Three motors on each robot arm carry an encoder on their rear face, and this cap shields it from knocks, oil mist and scale; at 3,000 arms a year that makes 9,000 caps. The motor's rear is an octagon 130 mm across flats with four M4 threads on a 108 mm circle, one towards every second flat; measured from that face and the motor's axis, the encoder is 60 mm across and 30 mm high, its own screws sit on an 80 mm circle in line with these threads, and its lead leaves midway between two of them.

Nine thousand a year of a hollow, closed shape pays for an injection mould. PC-ABS takes knocks, and its colour goes right through.

The wall is 2.5 mm, and 2.15 mm round the screw wells. A dome 84 mm across flats and 42 mm high leaves 9.5 mm above the encoder. A lower hood covers its lead, and four small bosses clear its screws, so the rest of the cap can stay low. The rim follows the motor's 130 mm octagon and is only 10 mm high.

The M4 heads sink into four wells whose floors are one wall thick, so the screws clamp solid plastic against the motor. Rim, hood and bosses have 3° of draft and the dome 9°, for release from the mould. Outer edges are rounded by 4 mm or more, with matching radii inside to keep the wall even.

The part in build123d (millimetres):

```python
"""Wrist encoder cap."""

import math
from typing import NamedTuple
from build123d import *

PITCH = {3: 0.5, 4: 0.7, 5: 0.8, 6: 1, 8: 1.25, 10: 1.5, 12: 1.75, 16: 2}
CLEARANCE = {3: 3.4, 4: 4.5, 5: 5.5, 6: 6.6, 8: 9, 10: 11, 12: 13.5, 16: 17.5}


def across_z(z, x=0, y=0, way=1):
    return Plane((x, y, z), x_dir=(1, 0, 0), z_dir=(0, 0, way))


def polar(radius, angle):
    return radius * math.cos(math.radians(angle)), radius * math.sin(math.radians(angle))


def ring(count, circle, first=None):
    """Points of a bolt circle; the first lies half a step off the axis, or at that angle."""
    return tuple(polar(circle / 2, (180 / count if first is None else first) + 360 * k / count) for k in range(count))


def corners(width, height, u=0, v=0):
    return tuple((u + i * width / 2, v + j * height / 2) for i, j in ((1, 1), (-1, 1), (-1, -1), (1, -1)))


def outline(points):
    """A sketch through corners (u, v) or (u, v, radius)."""
    spots, marks = [Vector(p[0], p[1]) for p in points], []
    for k, point in enumerate(points):
        here, radius = spots[k], point[2] if len(point) > 2 else 0
        back, on = (spots[k - 1] - here).normalized(), (spots[(k + 1) % len(spots)] - here).normalized()
        half = math.radians(back.get_angle(on)) / 2
        marks.append([here + back * (radius / math.tan(half)), here + (back + on).normalized() * (radius / math.sin(half) - radius), here + on * (radius / math.tan(half))] if radius else [here])
    edges = []
    for mark, following in zip(marks, marks[1:] + marks[:1]):
        edges += [Edge.make_three_point_arc(*mark)] if len(mark) == 3 else []
        edges.append(Edge.make_line(mark[-1], following[0]))
    return Face(Wire(edges))


def oblong(width, height, radius=0, u=0, v=0):
    return outline([(*p, radius) for p in corners(width, height, u, v)])


def octagon(flats, radius=0):
    return outline([(*p, radius) for p in ring(8, flats / math.cos(math.pi / 8))])


def disc(d, u=0, v=0):
    return Face(Wire.make_circle(d / 2, Plane((u, v, 0))))


class Holes(NamedTuple):
    """A pattern drilled into the plane `at`. A tapped hole's depth is that of its thread; sink: a counterbore's diameter and depth."""
    name: str
    at: Plane
    points: tuple
    d: float
    depth: float
    tapped: bool = False
    through: bool = False
    sink: tuple = ()
    reamed: bool = False

    @property
    def drill(self):
        return self.d - PITCH[self.d] if self.tapped else self.d

    @property
    def drilled(self):
        return self.depth + (2 * PITCH[self.d] if self.tapped and not self.through else 0)


def pad(at, sketch, height, edge=0, taper=0, mode=Mode.ADD):
    """Extrudes a sketch from a plane; edge rounds both ends, or only the far one of a drafted pad."""
    sketch = sketch if sketch.normal_at().Z * height > 0 else -sketch
    solid = extrude(at * sketch, abs(height), mode=Mode.PRIVATE).solid()
    level = lambda shape: at.to_local_coords(shape.center()).Z / height
    if taper:
        solid = solid.draft([f for f in solid.faces() if 0.01 < level(f) < 0.99], Plane(at.origin, z_dir=at.z_dir * height), taper)
    if edge:
        solid = solid.fillet(edge, [e for e in solid.edges() if level(e) > 0.99 or level(e) < 0.01 and not taper])
    add(solid, mode=mode)


def spin(at, profile, mode=Mode.ADD):
    """Revolves corners (radius, z) or (radius, z, fillet) about the plane's normal."""
    revolve(at * (Plane.XZ * outline(profile)), Axis(at.origin, at.z_dir), mode=mode)


def drill(*patterns):
    tools = []
    for holes in patterns:
        r, core = holes.d / 2, holes.drill / 2
        mouth = [(holes.sink[0] / 2, 0.5), (holes.sink[0] / 2, -holes.sink[1]), (r, -holes.sink[1])] if holes.sink else [(r, 0.5)]
        under = [(core, -holes.depth), (core, -holes.drilled)] if holes.drilled > holes.depth else []
        tip = holes.drilled + (0 if holes.through else core * math.tan(math.radians(31)))
        tool = Solid.revolve(Plane.XZ * outline([(0, 0.5), *mouth, (r, -holes.depth), *under, (0, -tip)]), 360, Axis.Z)
        tools += [holes.at.location * Pos(*p) * tool for p in holes.points]
    add(tools, mode=Mode.SUBTRACT)


def blend(builder, radius):
    """Fillets the creases that the last feature made."""
    fillet(builder.edges(Select.NEW), radius)


class Motor(NamedTuple):
    name: str
    size: float
    length: float
    flange: float
    pilot: float
    circle: float
    screw: int
    shaft: float
    reach: float
    key: tuple  # width, height over the shaft
    end_screw: int
    bearing: tuple  # outside diameter, width
    seal: tuple  # DIN 3760: outside diameter, width
    rotor: float  # diameter over the magnets
    stator: float  # diameter over the laminations
    end_winding: float  # length beyond each end of the lamination stack
    dome: float
    kg: float


WRIST_MOTOR = Motor("AC servo motor 480 V 2.5 kW 12 N m 4000 rpm, with FKM shaft seal, 90 V brake and absolute encoder", 130, 160, 12, 110, 145, 8, 24, 28, (8, 3), 8, (52, 15), (40, 7), 76, 118, 8, 84, 10)
CAP_RIM, CAP_HEIGHT, CAP_WALL, CAP_DRAFT = 10, 42, 2.5, 3
CAP_EDGE, CAP_BLEND, CAP_FOOT_BLEND = 4, 2, 1.5  # outside radii: of its edges, where hood and bosses meet the dome, and where all meet the rim


def cap_bolts(m):
    return Holes("cap screws", across_z(-m.length, way=-1), ring(4, m.size - 22), 4, 10, tapped=True)


def cap_skin(m, wall=0):
    """The encoder cap's outside, or with a wall the room under it."""
    with BuildPart() as skin:
        pad(Plane.XY, octagon(m.dome - 2 * wall, 16 - wall), CAP_HEIGHT - wall, 6 - wall, 3 * CAP_DRAFT)
        pad(Plane.XY, oblong(34 - 2 * wall, 40 - 2 * wall, 7 - wall, 0, m.dome / 2 - 6), CAP_HEIGHT - 14 - wall, CAP_EDGE - wall, CAP_DRAFT)  # over the encoder's lead
        blend(skin, CAP_BLEND + wall)
        for u, v in ring(4, m.dome - 4):  # over its screws
            pad(Plane.XY, disc(15 - 2 * wall, u, v), CAP_HEIGHT - 20 - wall, CAP_EDGE - wall, CAP_DRAFT)
            blend(skin, CAP_BLEND + wall)
        pad(Plane.XY, octagon(m.size - 2 * wall, 8 - wall), CAP_RIM - wall, CAP_EDGE - wall, CAP_DRAFT)
        blend(skin, CAP_FOOT_BLEND + wall)
        for u, v in cap_bolts(m).points:  # wells for the screw heads
            spin(across_z(CAP_WALL - wall, u, v), [(0, 0), (4 + wall * 0.8, 0), (4.6 + wall * 0.8, CAP_RIM), (0, CAP_RIM)], Mode.SUBTRACT)
    return skin.part


m = WRIST_MOTOR

with BuildPart() as cap:
    add(cap_skin(m))
    add(cap_skin(m, CAP_WALL), mode=Mode.SUBTRACT)
    drill(Holes("screws", across_z(CAP_WALL), cap_bolts(m).points, CLEARANCE[4], CAP_WALL, through=True))

result = cap.part
```
